A 1,500 kg tracked robot carries each track frame on the ends of two hollow cross beams. This part joins one beam end to the frame. Heights are from the ground, lengths from the beam's centre.

- Beam: box section 100 wide, 60 high, 5 wall, centred at 240. Its end is closed off by this part, and it gets hot when the hull is coated.
- Track frame: a 10 mm plate with four 17.5 mm holes for M16 screws, at ±45 and at heights 160 and 292. The screws come from the track's side.
- The frame's inner face lies 60 mm from the hull wall, and nuts in that gap would be hard to reach and hold.
- Load: 22 kN upward (the robot at 3 g on two of its four joints), acting 80 mm outside the frame's inner face.
- The frame must come off for repair.
- 120 a year.

Nuts behind the frame would be hard to hold, so the part itself carries the threads. That settles the thickness: 20 mm of S235 gives M16 a thread of 1.25 diameters, and a 30 mm screw through the 10 mm frame ends flush.

The load tips the frame and pulls on the lower pair of screws with 22 × 80 / 132 = 13.3 kN. They sit 50 mm below the beam. Over the plate's full width of 150 mm that makes 13,300 × 50 / 10,000 mm³ = 67 MPa, well below yield.

The outline is a plain rectangle of 150 × 182 mm with 15 mm corners, which leaves 25 mm or more from each thread's centre to the edge. It is laser-cut, tapped in a jig and welded round the beam's end. An 18 mm hole at the beam's centre vents it, since air trapped in a sealed beam would blow through the weld or the coating when heated.

The part in FreeCAD (millimetres):

```python
"""Mount plate."""

import FreeCAD as App
import Part
from FreeCAD import Vector

SIDES = (-1, 1)  # left, right
CROSS_Z = 240
MOUNT_T, MOUNT_DX, MOUNT_Z = 20, 45, (160, 292)


def drill(shape, d, places, depth=60):
    """Holes from these places along -y."""
    return shape.cut([Part.makeCylinder(d / 2, depth, p, Vector(0, -1, 0)) for p in places])


plate = Part.makeBox(
    2 * (MOUNT_DX + 30),
    MOUNT_T,
    MOUNT_Z[1] - MOUNT_Z[0] + 50,
    Vector(-MOUNT_DX - 30, -MOUNT_T / 2, MOUNT_Z[0] - 25),
)
plate = plate.makeFillet(15, [e for e in plate.Edges if e.BoundBox.YLength > MOUNT_T / 2])
plate = drill(plate, 16, [Vector(i * MOUNT_DX, MOUNT_T / 2, z) for i in SIDES for z in MOUNT_Z])
plate = drill(plate, 18, [Vector(0, MOUNT_T / 2, CROSS_Z)])  # vents the beam

result = plate
Part.show(result)
```
